- Covers an infrared range sensor that looks out over a serving tray, and keeps splashes off it.
- It sits in a 10 mm hole in a black plastic liner 2.5 thick, and is put in from the visible side.
- The sensor's face lies 9 mm behind the liner's visible face.
- Air gap and pane together may measure no more than 2 mm in front of the sensor, or it sees its own reflection.
- It should look black to guests and pass infrared.
- Nothing may stand more than 2 mm proud of the liner.
- 60,000 a year.

A flat disc on the liner would leave the sensor 9 mm behind it, far beyond the 2 mm allowed. So the window is a cup that reaches back through the hole. Its floor is 1.1 mm thick and ends 8.5 mm behind the liner's face. That leaves 0.5 mm of air, and 1.6 mm in all.

The stem is 9.9 mm across at the mouth and narrows to 9.7 mm, which is draft for the mould and a lead-in for the hole. A flange 1.1 mm thick, about 12.9 mm across, stops it at the right depth and gives the glue a ring to seal on.

Polycarbonate comes in a black grade that lets infrared through. Floor, wall and flange are all 1.1 mm, so the little cup cools evenly and the pane stays flat. It is moulded with a gate at the flange's edge, away from the optical floor.

The part in FreeCAD (millimetres):

```python
"""Sensor window."""

import FreeCAD as App
import Part
from FreeCAD import Vector

SENSOR_HOLE, SENSOR_CUP = 10, 8.5  # each window is a cup that reaches back to its sensor


def make_sensor_window():  # black to the eye, clear to infrared
    r, wall = SENSOR_HOLE / 2 - 0.05, 1.1
    floor = wall - SENSOR_CUP
    cup = Part.makeCone(r - 0.1, r, SENSOR_CUP, Vector(0, 0, -SENSOR_CUP))
    flange = Part.makeCone(r + 1.4, r + 1.5, wall)
    hollow = Part.makeCone(r - wall - 0.1, r - wall, wall - floor, Vector(0, 0, floor))
    return cup.fuse(flange).cut(hollow).removeSplitter()


result = make_sensor_window()
Part.show(result)
```
